An underwater lamp needs a bracket that lets the user set its tilt and keeps it there. The lamp is 124 mm wide across its two side bosses, each tapped M6 on the tilt axis. Its round bezel is 118 mm across and reaches 28 mm ahead of that axis. It weighs under 1 kg and must swing from 30° up to straight down.

Datum: the middle of the bracket's foot on a flat shelf. Two M6 threads in the shelf lie 13 mm to each side, in line with the tilt axis. A hose passes close by, so stay inside a 45° line that rises outward from 38 mm off centre at shelf level. Expect knocks and brackish water. Yearly need: 160.

Tilt and clamping can share the same two bolts: a U-shaped yoke grips the lamp's bosses, and tightening the M6 bolts holds any angle. It is a 26 mm wide strip of 4.76 mm stainless 304, laser-cut and bent.

The legs stand 124 mm apart inside. The tilt axis is 78 mm above the shelf: the bezel's corner sweeps a radius of √(59² + 28²) = 65 mm, and the foot's upper face is 73 mm away, so it swings through with 8 mm to spare, and still clears the heads of the foot screws.

A plain U would put its square corners where the hose runs. Each corner is therefore slanted at 45° with two bends, starting 35 mm from the centre, inside the 38 mm line. The leg ends are rounded about the bolt. Four 6.6 mm holes take the two foot screws and the two tilt bolts.

CAD program (OpenSCAD, mm):

```openscad
// Lamp bracket.

$fn = 96;

T5 = 4.76;
R5 = 6;
CLEAR_6 = 6.6;
LAMP_W = 124;
LAMP_H = 78;
LAMP_BOLT_GAP = 26;

width = LAMP_W;
height = LAMP_H;
slant = 32;
ear_r = 13;
eps = 0.01;

half = width / 2 + T5;
top = height + ear_r + 2 * (R5 + T5);  // the legs run on past the ears, which trim them
leg = [[half - slant, 0], [half, slant], [half, top]];

// The section of bent sheet whose outside runs through the points.
module folded(points, thickness, radius) {
    difference() {
        offset(r = radius + thickness) offset(delta = -radius - thickness) polygon(points);
        offset(r = radius) offset(delta = -radius - thickness) polygon(points);
    }
}

// The bracket seen from the side, with its round ears.
module side_outline() {
    hull() {
        translate([0, height]) circle(ear_r);
        translate([-ear_r, -1]) square([2 * ear_r, height + 1]);
    }
}

difference() {
    intersection() {
        rotate([90, 0, 0])
            linear_extrude(2 * ear_r + 2, center = true)
                folded(concat([for (k = [2:-1:0]) [-leg[k].x, leg[k].y]], leg), T5, R5);
        rotate([90, 0, 90])
            linear_extrude(2 * half + 2, center = true)
                side_outline();
    }

    // lamp pivot, through both ears
    translate([0, 0, height])
        rotate([0, 90, 0])
            cylinder(d = CLEAR_6, h = 2 * half + 2, center = true);

    // yoke holes, through the base
    for (s = [1, -1])
        translate([s * LAMP_BOLT_GAP / 2, 0, -eps])
            cylinder(d = CLEAR_6, h = T5 + 2 * eps);
}
```
